A stack of disc springs clamps the tool in our spindle. This part supports the stack's lower end inside the shaft, steadies the drawbar that runs through it, and stops the drawbar if no tool holder is in place.

Take the floor of the shaft's spring bore as zero. The bore is 28.4 mm in diameter, and the floor has a 10.6 mm hole. The lowest disc rests on its outer rim, 28 mm across, at 17 mm. The springs push with 3.6 kN when clamped and 4.8 kN when released.

The drawbar is 14 mm in diameter and carries an 18 mm collar, 4 mm thick, with two flats 15 mm apart. Clamped, the collar's top is at 11.5 mm. It drops 6.5 mm for release. With no holder it must stop after rising 2.5 mm, and then takes the springs' remaining pull, under 3.6 kN. Everything turns at 24,000 rpm, so keep the play small. One per spindle, 400 a year.

I made the seat an upturned cup: a thick wall under the springs and a thin roof that the drawbar's collar can meet from below. It is turned and drilled from 42CrMo4 bar.

The lowest disc presses at 28 mm diameter, directly over the wall, so the springs don't bend the roof. The wall stands on 305 mm² of the shaft's floor, and 4,800 / 305 = 16 MPa is light.

The room inside is 19 mm across and 14 mm high. The collar needs 4 mm for itself, 6.5 mm below and 2.5 mm above, which leaves 1 mm spare at the bottom. With no holder, the collar lands on the 3 mm roof. Its flats leave two arcs to bear, each 17.7 mm long at 18 mm diameter, so the shear there is under 3,600 / (2 × 17.7 × 3) = 34 MPa, which is light too.

Outside, 28.37 mm leaves 0.03 mm of play in the shaft. The roof's 14.03 mm hole leaves the same on the drawbar, which keeps the bar close to the axis at speed.

The model, in build123d:

```python
"""Spring seat."""

from collections import namedtuple
from math import dist
from build123d import *

Section = namedtuple("Section", "outside inside")
STACK_BORE_R = 14.2
GUIDE_R = 7
GUIDE_PLAY = 0.015
GUIDE_BORE_R = GUIDE_R + GUIDE_PLAY  # the roof's hole
SPRING_SEAT_H, SPRING_SEAT_ROOM = 17, 14
SPRING_SEAT = Section([(STACK_BORE_R - GUIDE_PLAY, 0, 0.5), (STACK_BORE_R - GUIDE_PLAY, SPRING_SEAT_H)],
                      [(9.5, 0), (9.5, SPRING_SEAT_ROOM), (GUIDE_BORE_R, SPRING_SEAT_ROOM, 0.3), (GUIDE_BORE_R, SPRING_SEAT_H)])


def chamfered(chain, side):
    """The corners of an outside (side 1) or a bore (side -1), with the chamfers worked in."""
    ends = [(chain[0][0] - side, chain[0][1]), *chain, (chain[-1][0] - side, chain[-1][1])]
    points = []
    for before, (r, z, *size), after in zip(ends, chain, ends[2:]):
        for to_r, to_z, *_ in (before, after) if size else ():
            share = size[0] / dist((r, z), (to_r, to_z))
            points.append((r + (to_r - r) * share, z + (to_z - z) * share))
        if not size:
            points.append((r, z))
    return points


def turned(outside, inside):
    with BuildPart() as body:
        with BuildSketch(Plane.XZ):
            Polygon(*chamfered(outside, 1), *chamfered(inside, -1)[::-1], align=None)
        revolve(axis=Axis.Z)
    return body.part


result = turned(*SPRING_SEAT)
```
